Battery packs with soft cases vary in size and swell with age, yet mustn't rattle in a truck that jumps. Two stand side by side in a plastic box, together 50 mm wide, 139 mm long and 44 mm high. About 3.5 mm is free between them and each side wall, and the same above them, where the low part of the ceiling is 43 mm wide and narrows to a point over its rear half, 100 mm from its front. One cushion is wanted at each of these three places, which makes 30,000 a year. The packs are pushed in past them from the rear, often by sandy hands.

The cushion must fill a 3.5 mm gap and still give. A 5 mm foam pad is squeezed by 1.5 mm, which holds the packs lightly and leaves room for swelling.

One size, 90 x 30 mm, does for all three places. On the side walls it fits within the packs' 44 mm height. On the ceiling, placed centrally, it lies 15 mm over each pack. Its rear corners overhang the narrowing part there, which costs a little support but saves a second shape.

A steel-rule die cuts the pads from sheet foam. They are glued to the box, so that packs sliding past don't carry them along.

The model, in CadQuery:

```python
"""Pack pad."""

import cadquery as cq

PAD_T, PAD_OUTLINE = 5, [(0, -15), (90, -15), (90, 15), (0, 15)]

result = cq.Workplane("XY").polyline(PAD_OUTLINE).close().extrude(PAD_T)
```
